On each side of a small warehouse robot a sprung drive wheel slides on two upright shafts, and this part ties the tops of those shafts together. Measured in mm from the robot's centre, x rearward and y outward, the 16 mm shafts stand at (±106, 200) and a 16 mm bracing post at (-62, 148), all ending level with an M6 thread; a 36 mm spring round each shaft pushes up with 117 N, or 145 N at full bump, and a slipping tyre adds about 30 N sideways at each shaft's top. A tyre cover reaching x = ±80, from y = 178 outward, is later lowered past it and held by M4 screws at (±22, 167), while behind x = 50 the motor's side comes out to y = 162. We need 800 a year, for left and right sides.

Three points in a triangle have to be held rigidly, round a wheel and past a motor. A flat 6 mm steel plate does that, laser cut and zinc plated. Being flat, it is turned over for the other side, so one shape covers all 800.

The outline is a U, open outward. Its notch runs to x = ±84 and begins at y = 176, which leaves the tyre cover 4 mm beside each leg on its way down. The gap is least at the notch's inner corners, which are rounded to 7 mm: there the leg's edge passes with 1.2 mm. The arms reach 1 mm beyond the springs, so each coil bears fully. The inner edge runs out to the bracing post in front and steps back to y = 164 behind x = 50, 2 mm clear of the motor.

That leaves a neck 12 mm wide. With 30 N at the shaft, 56 mm away, it bends at 1.7 N m / 144 mm³ = 12 MPa, which is low. The three 6.6 mm holes take M6 screws. The two cover holes are tapped M4 in the plate, so no nuts are needed beneath.

The part in OpenSCAD (millimetres):

```openscad
// Top plate.

$fn = 96;

TRACK = 400;
WHEEL_Y = TRACK / 2;
GEAR_AXIS = -37;
MOTOR_SQUARE = 60;
GUIDE_X = 106;
EAR_Y = 31;
CARRIER_Y = WHEEL_Y - EAR_Y;
TOP_T = 6;
TOP_NOTCH = 84;
SPRING_D = 36;
BRACE_AT = [-62, 148];
ARCH_Y = WHEEL_Y - 22;
ARCH_SCREW = [22, ARCH_Y - 11];
CLEAR_6 = 6.6;  // clearance hole
SIDES = [-1, 1];  // left, right

ARCH_SCREWS = [for (i = SIDES) [i * ARCH_SCREW[0], ARCH_SCREW[1]]];

function unit(v) = v / norm(v);

// Points of the arc of radius r that rounds corner p between its neighbours.
function corner_arc(before, p, after, r) =
    let (
        a = unit(before - p),
        b = unit(after - p),
        half = acos(a * b) / 2,
        centre = p + unit(a + b) * r / sin(half),
        from = p + a * r / tan(half) - centre,
        start = atan2(from[1], from[0]),
        sweep = 180 - 2 * half,
        turn = sign(cross(b, a)),
        steps = ceil($fn * sweep / 360)
    )
    [for (k = [0:steps])
        let (t = start + turn * sweep * k / steps)
        centre + r * [cos(t), sin(t)]];

// Polygon with every corner, inner and outer, rounded to r.
module rounded_polygon(points, r) {
    n = len(points);
    polygon([
        for (i = [0:n - 1])
            each corner_arc(points[(i + n - 1) % n], points[i], points[(i + 1) % n], r)
    ]);
}

// Round openings.
module holes(points, d) {
    for (p = points)
        translate(p) circle(d = d);
}

// Ties two guide shafts to the brace post, round the wheel and clear of the motor; turned over for the left side.
module top_plate_flat() {
    end = GUIDE_X + SPRING_D / 2 + 1;
    out = WHEEL_Y + SPRING_D / 2 + 1;
    wheel = ARCH_Y - 2;
    motor = CARRIER_Y + GEAR_AXIS + MOTOR_SQUARE / 2 + 2;
    inner = BRACE_AT[1] - 13;
    notch = TOP_NOTCH;

    difference() {
        rounded_polygon([
            [-end, out],
            [-end, wheel],
            [BRACE_AT[0] - 12, inner],
            [0, inner],
            [50, motor],
            [end, motor],
            [end, out],
            [notch, out],
            [notch, wheel],
            [-notch, wheel],
            [-notch, out]
        ], 7);
        holes([[-GUIDE_X, WHEEL_Y], [GUIDE_X, WHEEL_Y], BRACE_AT], CLEAR_6);
    }
}

linear_extrude(TOP_T)
    difference() {
        top_plate_flat();
        holes(ARCH_SCREWS, 4);
    }
```
